The steel foot of a truck's hand tiller has moving parts that fingers must not reach. This cover goes over it and turns with it. x runs forward from the housing's rear face, z up from the floor.

- The foot's base plate spans x = 160 to 277 and y = ±58, from z = 771.4 to 786.4.
- Two side plates, 8 mm thick with outer faces at y = ±49, rise to z = 892. Two 16 mm pins through them, at (233, 845) and (202, 871), end at y = ±53.9.
- The foot turns 60° each way over the housing's flat top, which is at z = 768.
- The tiller arm, 80 wide and 50 deep, pivots at (233, 845). Its back is at x = 213 when upright, and it swings 80° forward.
- Threads: M5 in the base's sides at (211, 779), and M4 in the side plates' front edges at z = 793 and 810. These edges lean back 2.4° and lie at x = 278.1 and 277.4 there; the threads are square to them.
- It is lowered over the tiller from above, before the grips go on.
- Indoors; knocked by knees and carts.
- 300 a year.

The cover is a closed hood with rounded corners and one deep slot, injection-moulded in ABS with a 3 mm wall. It is drawn from the mould along its height: the sides have 1.5° of draft, the front leans 2.4°, and the foot is open. The screw holes lie across that direction, so they are drilled afterwards and the mould needs no slides for them.

The slot is 83 mm wide, open to the front and the top, and starts at x = 211, just behind the upright arm. Its sill is at z = 816. Over the lowered arm the slot stays open, so fingers can still reach the arm's back and the stops there; a guard for that is missing. With the arm right down, its underside crosses the front wall near 822 and clears the sill by about 6 mm. That crushes a finger left on the sill, which needs 25 mm. So the missing guard must close the slot both behind and in front of the arm before the cover is used. It is asked of the tiller arm's designer: a folded rubber gaiter, clamped to the arm at z = 1000 (arm upright), that stretches to 175 mm behind the arm and 185 mm in front. Its 8 mm flange is glued to the cover's outside round the slot, and notched for the heads of the two upper front screws, which leave it 5 mm there.

Inside, the side walls bear on the upper edge of the base plate, which centres the cover sideways; the front wall bears on the side plates' front edges. Two screws hold the sides. Four more hold the front, where the slot leaves the wall weakest. Outer edges have radii of at least 8 mm for knees, but for the slot's rim, which has 1 mm outside: a square one can scrape a knee. The slot's corners have 8 mm too, since square ones let a knock start a crack at the ends of the sill.

CAD program (CadQuery, mm):

```python
"""Tiller cover."""

from math import cos, radians, sin, tan
import cadquery as cq

SIDES = (-1, 1)
CLEAR = {3: 3.4, 4: 4.5, 5: 5.5, 6: 6.6, 8: 9.0, 10: 11.0, 12: 13.5}
DECK = 768
SKIRT_FRONT = 390
FRICTION_T = 4
FRICTION_SQUEEZE = 0.6
YOKE_Z = DECK + FRICTION_T - FRICTION_SQUEEZE
YOKE_T = 15
YOKE_HALF = 58
YOKE_CHEEK_T = 8
YOKE_TOP = YOKE_Z + YOKE_T
TILLER_X = 238
TILLER_W = 80
TILLER_DEPTH = 50
COVER_T, COVER_R, COVER_DRAFT, COVER_SCREW, COVER_SILL = 3, 8, 1.5, (211, 779), 816
COVER_RIM = 1  # radius of the slot's outer edge, for knees
COVER_OUTLINE, COVER_LEAN, COVER_FRONT_SCREWS = [(150, 771), (168, 872), (206, 916), (266, 920), (280, 820)], 2.4, (793, 810)

TILLER_REAR = TILLER_X - TILLER_DEPTH / 2


def creases(part):
    """The edges where two faces meet in a sharp corner."""
    found = []
    for edge in part.edges().vals():
        faces = edge.ancestors(part.val(), "Face").Faces()
        middle = edge.positionAt(0.5)
        if faces[0].normalAt(middle).cross(faces[-1].normalAt(middle)).Length > 0.2:
            found.append(edge)
    return found


CHEEK_Y, COVER_WAY = TILLER_W / 2 + 1, cq.Vector(cos(radians(COVER_LEAN)), 0, sin(radians(COVER_LEAN)))


def cover_front(z):
    """A point of the cover's front face as (x, z)."""
    x, knee = COVER_OUTLINE[-1]
    return x + (knee - z) * tan(radians(COVER_LEAN)), z


def cover_half(z):
    """Half the cover's width; inside, it bears on the yoke base's upper edge."""
    return YOKE_HALF + COVER_T - (z - YOKE_TOP) * tan(radians(COVER_DRAFT))


def tapered(low, high):
    """A bar along x, symmetrical about y = 0, through the corners (y, z) low and high."""
    corners = [low, high, (-high[0], high[1]), (-low[0], low[1])]
    return cq.Workplane("YZ").polyline(corners).close().extrude(SKIRT_FRONT)


def cover_body(wall):
    """The solid under the cover's outside, or with a wall the room in it."""
    (rear, foot), *corners = COVER_OUTLINE
    profile = cq.Workplane("XZ").polyline([(rear - 2, foot - 11), *corners, cover_front(foot - 11)]).close()
    if wall:
        profile = profile.offset2D(-wall)
    low, high = [(cover_half(z) - wall, z) for z in (foot - 20, 950)]
    return (
        profile.extrude(2 * YOKE_HALF, both=True)
        .edges("|Y exc <Z")
        .fillet(14 - wall)
        .intersect(tapered(low, high))
        .edges()
        .filter(lambda e: abs(e.Center().y) > 1 and e.Center().z > foot)
        .fillet(COVER_R - wall)
        .cut(cq.Workplane("XY", origin=(0, 0, foot)).rect(2 * SKIRT_FRONT, 4 * YOKE_HALF).extrude(-20))
    )


def cover_slot():
    """The arm's way, with round corners; it widens upward by 1 degree a side."""
    half, top, lean = TILLER_W / 2 + 1.5, COVER_SILL + 130, tan(radians(1))
    low, high = [(half + (z - COVER_SILL) * lean, z) for z in (COVER_SILL - 10, top + 10)]
    return (
        cq.Workplane("XZ")
        .polyline([(TILLER_REAR - 2, COVER_SILL), (300, COVER_SILL), (300, top), (TILLER_REAR - 2 - 130 * lean, top)])
        .close()
        .extrude(2 * half, both=True)
        .intersect(tapered(low, high))
        .edges()
        .filter(lambda e: e.Center().x < 299 and e.Center().z < top - 1)
        .fillet(COVER_R)
    )


part = cover_body(0).cut(cover_slot())
part = part.newObject([e for e in creases(part) if e.Center().z > COVER_SILL - 1]).fillet(COVER_RIM)  # the slot's rim
part = part.cut(cover_body(COVER_T))

side_screws = cq.Workplane("XZ").center(*COVER_SCREW).circle(CLEAR[5] / 2).extrude(2 * YOKE_HALF, both=True)

knee_x, knee_z = COVER_OUTLINE[-1]
FRONT_SCREWS = [
    (s * (CHEEK_Y + YOKE_CHEEK_T / 2), (z - knee_z) / cos(radians(COVER_LEAN))) for s in SIDES for z in COVER_FRONT_SCREWS
]
front_screws = (
    cq.Workplane(cq.Plane(origin=(knee_x, 0, knee_z), xDir=(0, 1, 0), normal=COVER_WAY))
    .workplane(offset=1)
    .pushPoints(FRONT_SCREWS)
    .circle(CLEAR[4] / 2)
    .extrude(-(COVER_T + 2))
)

result = part.cut(side_screws).cut(front_screws)
```
